Keep hands out of the engine's belt drive. Positions are from the engine shaft's axis, the engine bed's top and the belt's mid-plane.

- The shaft is 101 mm up; its pulley is 68 mm across.
- The driven pulley, 136 mm across, is 210 mm behind and 189 mm up. Both are 18 mm wide.
- Moving parts reach 28 mm outboard. A pump bracket starts at 48 mm.
- Inboard, the frame's plate stands 22 mm from the mid-plane and the engine's side 42 mm.
- The belt's idler, 44 mm across, rests 42 mm behind and 194 mm up. Its 14 mm return spring leaves downward, 19 mm outboard and about 120 mm behind. Its cable comes from behind to a stop 11 mm inboard, 81 mm behind and 61 mm up.
- A 30 mm coupling passes outward on the shaft, which can be set 3 mm back to 12 mm forward.
- The hood's edge starts 175 mm behind, 262 mm up, and falls 10 degrees forward.
- M6 threads in the bed: 6 mm outboard, 2 and 87 mm ahead of the shaft.
- M6 threads in two welded posts, with faces 33 mm outboard: 233 mm behind, 103 up; and 256 mm behind, 303 up.

Engine vibration, mud; 500 a year.

The guard carries no load but must not rattle, so 2 mm DC01 sheet, laser cut and folded, is stiff enough and needs no tool of its own.

Its wall lies against the two post faces, 33 mm outboard. That leaves about 5 mm to the moving parts and 13 mm to the pump bracket. A foot folds inward onto the bed. A 49 mm roof folds over the belt, falls 14 degrees forward and ends 5 mm past the pulleys' inner faces. It clears the large pulley by about 5 mm and stays just under the hood's edge.

The engine pulley reaches 46 mm ahead of the shaft at its foremost setting. A roof that ended at 32 mm, with no front, would leave it 14 mm out. So the roof runs to 48 mm, and a front folds inward from the wall with its inner face at 52 mm, 6 mm clear of the pulley. It ends 6 mm from the engine's side and 8 mm above the bed. The foot's front screw lies outside it; the rear one is tightened from behind, under the wall's lower edge.

An ear rises behind the roof to the upper post. A relief separates it from the fold.

The coupling needs a slot, not a hole: 36 mm wide and 15 mm longer, so it clears at both ends of the engine's setting. That leaves up to 18 mm open beside the coupling, 24 mm from the pulley, and a finger fits between the wall and the pump bracket. So I ask the bracket's designer for a ring on its inner face, 66 mm across, 10 mm thick and bored 36 mm. It moves with the coupling, covers the slot at every setting and stays 3 mm off the wall. The foot has 6.6 mm holes. The holes at the welded posts are 8 mm, to take up their position, under flange screws.

The guard alone does not keep hands out. The belt runs only 22 to 37 mm above the wall's open lower edge; the large pulley stands 7 mm out behind the wall; inboard, the roof stops 28 mm short of the engine's side. Folds there would meet the spring, the cable or the large pulley as the guard comes on from outboard. Nor can the wall reach further back: the gear shift's rod and its arm pass 284 mm behind the shaft and 204 mm up. So I ask the front frame's designer for two further 2 mm sheets, with no gap over 8 mm:

- A pan, 55 mm wide, between the wall and the frame's plate. It runs from the bed's rear edge under the spring's anchor, with a slot for the cable, and rises 286 mm behind the shaft to just below the gear shift's rod.
- An inner sheet on the roof. It closes the 28 mm to the engine, which at the roof's height is 22 mm at the fuel tank and 40 mm at the cylinder's fins, and touches neither. It hangs between the large pulley and the gearbox, and folds down behind that pulley to just above the rod.

For their screws the guard has 9 mm holes for M6 rivet nuts, two in the wall and two in the roof. Both sheets go on once the foot is fixed and before the hood. Until they and the coupling's ring are on, hands can reach the belt from below, behind and inboard, and a finger can reach in beside the coupling, so the engine must not run.

The model, in OpenSCAD:

```openscad
/*
Belt guard, in the machine's axes: x to the right, y forward, z up; outboard is -x.

The engine shaft's axis is at y = 658, the engine bed's top at z = 274 and the belt's mid-plane at x = -94.
*/

$fn = 96;
eps = 1;

ENGINE = [658, 375];
ENGINE_BASE = 274;
COUPLING = [30, 35];
ENGINE_SET = [-3, 12];  // engine and pump slide so far along the bed, to take up the belt
GUARD_X = -129;
GUARD_BOLTS = [[-100, 660], [-100, 745]];
GUARD_T = 2;
BELT_ROOF = [[420, 547], [706, 478]];
GUARD_FRONT = [-58, 712];  // x of the front's inboard edge, 6 from the engine's side, and y of its outer face
GUARD_REAR = 387;
GUARD_STAYS = [[425, 377], [402, 577]];
NUT_HOLE = 9;  // for M6 rivet nuts, which hold the pan and the inner sheet
PAN_NUTS = [[470, 366], [590, 344]];
ROOF_NUTS = [[24, 134], [24, 252]];  // from the wall's outer face, and along the roof from its rear end
FRAME_Z = 573;
BEAM = [30, 4, 5];
COVER_T = 2.5;

function polar(r, angle, at = [0, 0]) = [at[0] + r * cos(angle), at[1] + r * sin(angle)];

function heading(a, b) = atan2(b[1] - a[1], b[0] - a[0]);

// The points of corner b, rounded to radius r, on the way from a to c.
function bend(a, b, c, r) =
    let (
        way = heading(a, b),
        turn = (heading(b, c) - way + 540) % 360 - 180,
        side = sign(turn) * 90,
        start = polar(-r * tan(abs(turn) / 2), way, b),
        centre = polar(r, way + side, start),
        n = ceil($fn * abs(turn) / 360)
    )
    [for (i = [0:n]) polar(r, way - side + turn * i / n, centre)];

// The face inside corners [x, y] or [x, y, radius].
module outline(corners) {
    n = len(corners);
    polygon([
        for (k = [0:n - 1])
            let (p = corners[k])
            each len(p) > 2
                ? bend(corners[(k + n - 1) % n], p, corners[(k + 1) % n], p[2])
                : [p]
    ]);
}

// The section of a bent sheet: legs a along x and b along y, measured from the outer corner.
module strip(a, b, t = GUARD_T, r = GUARD_T) {
    outline([[0, 0, r + t], [a, 0], [a, t], [t, t, r], [t, b], [0, b]]);
}

// A side view, extruded to the right.
module across(x0, x1) {
    translate([x0, 0, 0])
        rotate([90, 0, 90])
            linear_extrude(x1 - x0)
                children();
}

module discs(d, places) {
    for (p = places)
        translate(p)
            circle(d = d);
}

BEAM_TOP = FRAME_Z + BEAM[0] / 2;
BED_Y = [560, 765];

slope = heading(BELT_ROOF[0], BELT_ROOF[1]);
fold = [for (p = BELT_ROOF) polar(2 * GUARD_T, slope - 90, p)];
relief = polar(1.5 * GUARD_T, slope + 180, fold[0]);
ear = [relief, for (y = [relief[0], GUARD_REAR]) [y, BEAM_TOP + COVER_T, 8]];
edge = GUARD_FRONT[1] - 2 * GUARD_T;  // where the front's fold begins
toe = ENGINE_BASE + 3 * GUARD_T;  // the top of the foot's fold ahead of it
slit = [
    [edge - 1.5 * GUARD_T, toe],
    [edge - 1.5 * GUARD_T, toe + GUARD_T],
    [edge, toe + GUARD_T]
];  // parts the two folds

module wall_and_foot() {
    intersection() {
        translate([GUARD_X, BED_Y[1], ENGINE_BASE])
            rotate([90, 0, 0])
                linear_extrude(BED_Y[1] - 370)
                    strip(-82 - GUARD_X, BEAM_TOP + COVER_T - ENGINE_BASE);
        across(-130, -70)
            outline([
                [640, 260], [BED_Y[1], 260], [BED_Y[1], toe],
                each slit,
                [edge, fold[1][1]], fold[1], fold[0],
                each ear,
                [GUARD_REAR, 368, 30], [640, 322, 20]
            ]);
    }
}

module front() {
    translate([GUARD_X, GUARD_FRONT[1], toe + GUARD_T])
        linear_extrude(fold[1][1] - toe - GUARD_T)
            mirror([0, 1])
                strip(GUARD_FRONT[0] - GUARD_X, 3 * GUARD_T);
}

module roof() {
    length = norm(BELT_ROOF[1] - BELT_ROOF[0]);
    translate([GUARD_X, BELT_ROOF[0][0], BELT_ROOF[0][1]])
        rotate([90 + slope, 0, 0])
            translate([0, 0, -length])
                linear_extrude(length)
                    mirror([0, 1])
                        strip(49, 10);
}

difference() {
    union() {
        wall_and_foot();
        front();
        roof();
    }

    translate([0, 0, 270])
        linear_extrude(10)
            discs(6.6, GUARD_BOLTS);

    across(GUARD_X - eps, GUARD_X + GUARD_T + eps) {
        discs(8, GUARD_STAYS);
        discs(NUT_HOLE, PAN_NUTS);
        hull()
            discs(COUPLING[0] + 6, [for (k = ENGINE_SET) ENGINE + [k, 0]]);
    }

    // the roof's upper face
    translate([GUARD_X, BELT_ROOF[0][0], BELT_ROOF[0][1]])
        rotate([slope, 0, 0])
            translate([0, 0, -GUARD_T - eps])
                linear_extrude(GUARD_T + 2 * eps)
                    discs(NUT_HOLE, ROOF_NUTS);
}
```
